This gear turns the rotor shaft of a toy quadcopter and passes the rotor's lift to a bush above it.

Datum: the lower face of that bush, on the rotor's axis; heights count downward; mm.

- Bush: oiled sintered bronze, bore 2, 4 across. Leave 0.4 of end float below it.
- Shaft: comes from above and ends at 4.7; its foot is knurled to 1.9 over the crests.
- Pinion: nylon, 11 teeth, module 0.3, 20°, profile shift +0.3, centres 11.3, teeth from 3.0 to 5.6.
- Motor seat: overhangs the gear's edge down to 3.2.
- Surrounding skirt: bore 20.3, ends at 6.0.
- Loads: 0.6 N of lift at 6,300 rpm; 24 mN m for 0.2 s when the rotor is blocked.
- Runs dry, open to dust. Light weight matters.
- Quantity: 240,000 a year.

Acetal slides well on bronze and on a plastic pinion without grease, and it moulds accurately. Centres of 11.3 mm at module 0.3 leave 64 teeth beside the pinion's 11. The −0.3 shift answers the pinion's +0.3 and gives a tip diameter of 19.6 mm, about 0.35 mm clear of the skirt.

The toothed rim is 1.6 mm thick and the web only 0.9 mm, with five 3.8 mm holes to save weight.

A hub 4 mm across rises from the web and ends 0.4 mm below the bush, where it takes the lift. Its 1.81 mm bore is blind. The shaft is pressed in until it stands on the floor, so the end float needs no gauge at assembly. The bore is 4.3 mm deep, which gives the knurl length to carry the blocked torque. A lead-in at its mouth finds the shaft.

The model, in FreeCAD:

```python
"""Main gear. It is built upward from its lower face at z = 0, which lies 5.6 below the bush's lower face.

BOSS_Z, GEAR_Z, SHAFT_FOOT and HUB_TOP count upward from a level 2.2 above that face of the bush.
"""

import FreeCAD as App
import Part
from FreeCAD import Vector
from math import acos, cos, pi, radians, sin, tan

SLIDE_DRAFT = 0.55
BOSS_Z = -2
MODULE = 0.3
GEAR_TEETH = 64
SHIFT = 0.3
PRESSURE_ANGLE = 20
BACKLASH = 0.03
GEAR_Z, GEAR_FACE, GEAR_WEB, GEAR_RIM_D, GEAR_HUB_D = -7.8, 1.6, 0.9, 16.4, 4
GEAR_HOLE_D, GEAR_HOLE_R, GEAR_HOLES = 3.8, 5.2, 5
BUSH_BORE = 2
BUSH_PROUD = 0.2
BITE = 0.09
RUNNING = 0.03
END_FLOAT = 0.4
SHAFT_D = BUSH_BORE - RUNNING
KNURL_D = 1.9
SHAFT_FOOT = GEAR_Z + GEAR_WEB  # the shaft stands on the floor of the gear's bore, which sets the end float
HUB_TOP = BOSS_Z - BUSH_PROUD - END_FLOAT


def slope(angle):
    return tan(radians(angle))


def post(d, z0, z1, draft=SLIDE_DRAFT):
    """A round post or hole, d across at z0, that narrows toward z1."""
    height, foot, axis = abs(z1 - z0), Vector(0, 0, z0), Vector(0, 0, z1 - z0)
    if draft:
        return Part.makeCone(d / 2, d / 2 - height * slope(draft), height, foot, axis)
    return Part.makeCylinder(d / 2, height, foot, axis)


def spur_teeth(teeth, shift):
    """Involute teeth, the first one centred on +x."""
    pitch_r, angle = MODULE * teeth / 2, radians(PRESSURE_ANGLE)
    base_r, root_r, tip_r = pitch_r * cos(angle), pitch_r - MODULE * (1.25 - shift), pitch_r + MODULE * (1 + shift)
    half = (MODULE * (pi / 2 + 2 * shift * tan(angle)) - BACKLASH) / (2 * pitch_r) + tan(angle) - angle

    def flank(r, tooth, side):
        roll = acos(min(base_r / r, 1))
        turn = 2 * pi * tooth / teeth + side * (half - tan(roll) + roll)
        return Vector(r * cos(turn), r * sin(turn), 0)

    low = max(root_r, base_r)
    radii = (low, (low + tip_r) / 2, tip_r)
    edges = []
    for k in range(teeth):
        gap = [flank(root_r, k, 1), flank(root_r, k + 1, -1)]
        if root_r < base_r:
            gap = [flank(low, k, 1), *gap, flank(low, k + 1, -1)]
        edges.append(Part.Arc(*[flank(r, k, -1) for r in radii]).toShape())
        edges.append(Part.LineSegment(flank(tip_r, k, -1), flank(tip_r, k, 1)).toShape())
        edges.append(Part.Arc(*[flank(r, k, 1) for r in reversed(radii)]).toShape())
        edges.extend(Part.makePolygon(gap).Edges)
    return Part.Face(Part.Wire(edges))


hub = HUB_TOP - GEAR_Z
gear = spur_teeth(GEAR_TEETH, -SHIFT).extrude(Vector(0, 0, GEAR_FACE))
gear = gear.cut(post(GEAR_RIM_D, GEAR_FACE, GEAR_WEB, 10))
gear = gear.fuse(post(GEAR_HUB_D, GEAR_WEB, hub)).removeSplitter()
for k in range(GEAR_HOLES):
    turn = 2 * pi * k / GEAR_HOLES
    centre = Vector(GEAR_HOLE_R * cos(turn), GEAR_HOLE_R * sin(turn), 0)
    gear = gear.cut(Part.makeCylinder(GEAR_HOLE_D / 2, GEAR_FACE, centre))
gear = gear.cut(post(KNURL_D - BITE, hub, SHAFT_FOOT - GEAR_Z, 0))
gear = gear.cut(post(SHAFT_D + 0.3, hub, hub - 0.4, 35))

result = gear
Part.show(result)
```
